A field robot drops plant samples through a fixed spout into 50 ml centrifuge tubes, and this rotating part carries at least 16 of them past it. The tubes hang by open-top screw caps, 35 mm across and 16 high with a 26 mm opening, and must unscrew from below. The spout, 20 mm bore, ends 5 mm above the part, 128 mm from the axis.

From above comes a spindle with a 56 mm flange, a 16 mm pilot 6 mm long, and four M5 threads on a 44 mm circle. A position sensor with a range of 4 mm looks down at 70 mm from the axis, a quarter turn from the spout and 8 mm above the part, and needs a steel target there. Nothing may swing out beyond 158 mm. It stands in sun and rain; five a year.

At 128 mm radius, 20 tubes stand 40 mm apart. That leaves almost 5 mm between their 35.2 mm cap seats, room for a screw to pass, and beats the 16 asked.

The disc is milled from 12 mm ASA sheet, which stands sunlight and is light to index. Its 300 mm diameter leaves 4.4 mm outside the cap seats and stays inside the 158 mm limit.

The seats are sunk 4 mm into the underside and locate the caps. Between each two is a 3 mm pilot hole for a tapping screw, whose head clamps both rims; the cap stays fixed while its tube unscrews. In the web between two seats the pilot would have only 0.9 mm of ASA on either side, which the 3.9 mm screw would split as it cuts its thread. So each pilot has a counterbore from below, 8 mm wide and 4 mm deep, which clears the web away round it; a blunt-ended 3.9 x 25 screw then has 6 mm of full thread in the solid ASA above, and its tip stands 1 mm out of the top, 4 mm below the spout. The 26 mm mouths are wider than the spout's bore, so a small indexing error does no harm.

A 16.1 mm centre hole takes the pilot, with four 5.5 mm holes round it. An M6 thread at 70 mm takes a steel cap screw as the sensor's target; its 6 mm head comes within 2 mm of the sensor.

The part in build123d (millimetres):

```python
"""Carousel disc."""

from math import cos, pi, radians, sin
from typing import NamedTuple
from build123d import *

DISC_D = 300
DISC_T = 12
TUBES, TUBE_RING_R = 20, 128
CAP_D = 35
CAP_SUNK = 4
DISC_PCD = 44
HOME_R = 70
PITCH = {2: 0.4, 3: 0.5, 4: 0.7, 5: 0.8, 6: 1, 8: 1.25, 10: 1.5, 12: 1.75, 16: 2}
CLEAR = {2: 2.4, 3: 3.4, 4: 4.5, 5: 5.5, 6: 6.6, 8: 9, 10: 11, 12: 13.5, 16: 17.5}
Z = Vector(0, 0, 1)
UP = (Align.CENTER, Align.CENTER, Align.MIN)
DOWN = (Align.CENTER, Align.CENTER, Align.MAX)


class Holes(NamedTuple):
    """A pattern of holes. Each place lies in the mouth, with z pointing out of the piece."""
    places: list
    d: float
    depth: float
    kind: str = "plain"  # plain, tapped or reamed: through; blind: tapped; seat: blind and reamed
    sink: float = 0
    pitch: float = 0


def frame(origin, z=Z, x=None):
    return Plane(origin=origin, x_dir=x, z_dir=z).location


def polar(r, angle):
    return r * cos(radians(angle)), r * sin(radians(angle))


def circle_of(n, pcd, z, start=0, way=Z):
    return [frame((*polar(pcd / 2, start + 360 * k / n), z), way) for k in range(n)]


def on_face(points, z, way=Z):
    return [frame((*p, z), way) for p in points]


def drill(*patterns):
    for holes in patterns:
        with Locations(*holes.places):
            Cylinder(holes.d / 2, holes.depth, align=DOWN, mode=Mode.SUBTRACT)
            if holes.kind == "blind":
                pitch = holes.pitch or PITCH[holes.d]
                Cylinder((holes.d - pitch) / 2, holes.depth + 2 * pitch, align=DOWN, mode=Mode.SUBTRACT)
            if holes.sink:
                Cone(holes.d / 2, holes.sink / 2, (holes.sink - holes.d) / 2, align=DOWN, mode=Mode.SUBTRACT)


TAPPING_PILOT = {2.2: 1.7, 2.9: 2.3, 3.9: 3}
TUBE_PLACES = circle_of(TUBES, 2 * TUBE_RING_R, 0, -90)
DISC_HOLES = Holes(circle_of(4, DISC_PCD, DISC_T), CLEAR[5], DISC_T)
DISC_TARGET = Holes(on_face([(HOME_R, 0)], DISC_T), 6, DISC_T, "tapped")
DISC_MOUTH_D, DISC_PILOT_D, CAP_SEAT_D = 26, 16.1, CAP_D + 0.2
CAP_PILOTS = Holes(circle_of(TUBES, 2 * TUBE_RING_R * cos(pi / TUBES), 0, 180 / TUBES - 90, -Z), TAPPING_PILOT[3.9], DISC_T)  # a screw's head clamps the rims of two caps
CAP_RELIEFS = Holes(CAP_PILOTS.places, 8, CAP_SUNK)  # the screws would split the thin webs between the seats

with BuildPart() as disc:
    Cylinder(DISC_D / 2, DISC_T, align=UP)
    Hole(DISC_PILOT_D / 2)
    with Locations(*TUBE_PLACES):
        Hole(DISC_MOUTH_D / 2)
        Cylinder(CAP_SEAT_D / 2, CAP_SUNK, align=UP, mode=Mode.SUBTRACT)
    drill(DISC_HOLES, DISC_TARGET, CAP_PILOTS, CAP_RELIEFS)

result = disc.part
```
